- Rear frame of a gauge's gear movement. Datum: the pointer shaft's axis, x right, y up; z = 0 on the plate's rear face.
- Socket: a flat seat, x = -11 to 11, with a wall along y = -31.5 that must square the plate. M3 threads at (±6, -26).
- Shafts: 1.96 mm pivots at (0, 0) and (15.04, -17.93), lightly loaded.
- Pillars: 4 mm across, with 2.5 mm tenons to be staked at (-13.5, -12.5) and (6.69, -7.97).
- Hairspring: the outer tail, a ribbon of 0.1 x 0.4 mm, runs along y at x = -7.1, z = 7.3, and must be held near y = -6.
- Keep clear of a tube coil of 18.3 mm radius around (-18, 20).
- Glycerin all round; 60,000 a year.

Everything in the movement is located from this plate, so its holes should come from one tool. I stamp it from 1.5 mm C260 brass and ream the two bearing holes to 2.0 mm, which gives the pivots 0.04 mm of play.

The straight lower edge lies against the socket's wall and squares the plate, so the screw holes can be an easy 3.4 mm. The upper left is cut away, which leaves the coil more than 4 mm clear.

The hairspring needs an anchor well above the plate. Instead of a separate stud, I bend up a lug 4.4 mm wide with a 1.2 mm slot. The spring's tail drops into this fork, and the prongs are pinched until they hold the ribbon and meet over it. The bend's inside radius is one thickness. Brass takes both the bend and the pinch.

CAD program (FreeCAD, mm):

```python
"""Back plate."""

import math

import FreeCAD as App
import Part
from FreeCAD import Vector

CENTRE_HEIGHT = 89
SEAT_FROM = 57.5
TUBE_Z = 15
COIL_ANGLE = 810
COIL_PITCH = 7.2
CAP_H = 8
MODULE = 0.3
PINION_TEETH = 12
SECTOR_TEETH = 144
SEAT_Z = 23
PLATE_T = 1.5
MOVEMENT_SCREWS, MOVEMENT_SCREW_HOLE = [(-6, -26), (6, -26)], 3.4
BEARING_D = 2
END_PLAY = 0.2
SHAFT_SEAT_L = 1.2
PINION_FACE = 2.8
SECTOR_T = 1.2
MESH_ANGLE = 130
STOP_R = 13
PILLAR_TENON = 2.5
LINK_T = 0.8
COLLET_L = 3
HAIR_T = 0.1
HAIR_H = 0.4
HAIR_R = 3.5
HAIR_STEP = 0.3
HAIR_ARCS = 13
FORK_Y, FORK_W, FORK_SLOT, FORK_DEPTH = -8.5, 4.4, 1.2, 4.4


def polar(r, angle):
    a = math.radians(angle)
    return Vector(r * math.cos(a), r * math.sin(a), 0)


COIL_RISE = COIL_PITCH * COIL_ANGLE / 360
LEG_Z = TUBE_Z + COIL_RISE
PIVOT = -polar(MODULE * (PINION_TEETH + SECTOR_TEETH) / 2, MESH_ANGLE)
HAIR_RADII = [HAIR_R + HAIR_STEP * i for i in range(HAIR_ARCS)]
FORK = Vector(-HAIR_RADII[-1], FORK_Y, 0)
PILLARS = [Vector(-13.5, -12.5, 0), PIVOT + polar(STOP_R, MESH_ANGLE)]
FLAG_Z = LEG_Z - CAP_H / 2 - 2 * PLATE_T
LINK_Z = FLAG_Z + PLATE_T + END_PLAY
SECTOR_Z = LINK_Z + LINK_T + END_PLAY
PINION_Z = SECTOR_Z + (SECTOR_T - PINION_FACE) / 2
COLLET_Z = PINION_Z + PINION_FACE


def polygon_face(points):
    return Part.Face(Part.makePolygon(points + points[:1]))


def lug(prongs):
    """A lug as thick as the plates. It leaves the x axis along y and bends up, at an inside radius of one thickness."""
    section = polygon_face([
        Vector(-FORK_W / 2, 0, 0),
        Vector(-FORK_W / 2, 0, PLATE_T),
        Vector(FORK_W / 2, 0, PLATE_T),
        Vector(FORK_W / 2, 0, 0),
    ])
    bend = section.revolve(Vector(0, 0, 2 * PLATE_T), Vector(1, 0, 0), 90)
    return bend.fuse(prongs.translated(Vector(0, 2 * PLATE_T, 2 * PLATE_T)))


def plate(bottom, fixings, fixing_d):
    outline = [(-17.5, bottom), (18.5, bottom), (18.5, -12), (3, 4), (-3.3, 4), (-3.3, FORK_Y), (-17.5, FORK_Y)]
    body = polygon_face([Vector(x, y, 0) for x, y in outline]).extrude(Vector(0, 0, PLATE_T))
    # every corner but the one beside the fork
    corners = [e for e in body.Edges if abs(e.tangentAt(e.FirstParameter).z) > 0.9]
    corners.sort(key=lambda e: (e.CenterOfMass - FORK).Length)
    body = body.makeFillet(3, corners[1:])
    for places, d in (([(0, 0), PIVOT], BEARING_D), (PILLARS, PILLAR_TENON), (fixings, fixing_d)):
        for place in places:
            body = body.cut(Part.makeCylinder(d / 2, PLATE_T, Vector(*place)))
    return body


def fork(pinched):
    """Two prongs: open, or pinched onto the hairspring's tail until they meet over it."""
    top = COLLET_Z + COLLET_L - SEAT_Z - 2 * PLATE_T
    lean = (FORK_SLOT - HAIR_T) / 2 if pinched else 0
    side = [(0, top - FORK_DEPTH), (lean, top - FORK_DEPTH / 2), (lean, top)]
    half = [
        (FORK_W / 2, 0),
        *[(FORK_W / 2 - x, z) for x, z in side],
        *[(FORK_SLOT / 2 - x, z) for x, z in side[::-1]],
    ]
    outline = half + [(-x, z) for x, z in half[::-1]]
    prongs = polygon_face([Vector(x, 0, z) for x, z in outline]).extrude(Vector(0, -PLATE_T, 0))
    if pinched:
        height = COLLET_L - SHAFT_SEAT_L - HAIR_H
        prongs = prongs.fuse(
            Part.makeBox(HAIR_T, PLATE_T, height, Vector(-HAIR_T / 2, -PLATE_T, top - height))
        )
    return prongs


with_lug = True
pinched = True

back = plate(SEAT_FROM - CENTRE_HEIGHT, MOVEMENT_SCREWS, MOVEMENT_SCREW_HOLE)
if with_lug:
    back = back.fuse(lug(fork(pinched)).translated(FORK))

result = back.removeSplitter()
Part.show(result)
```
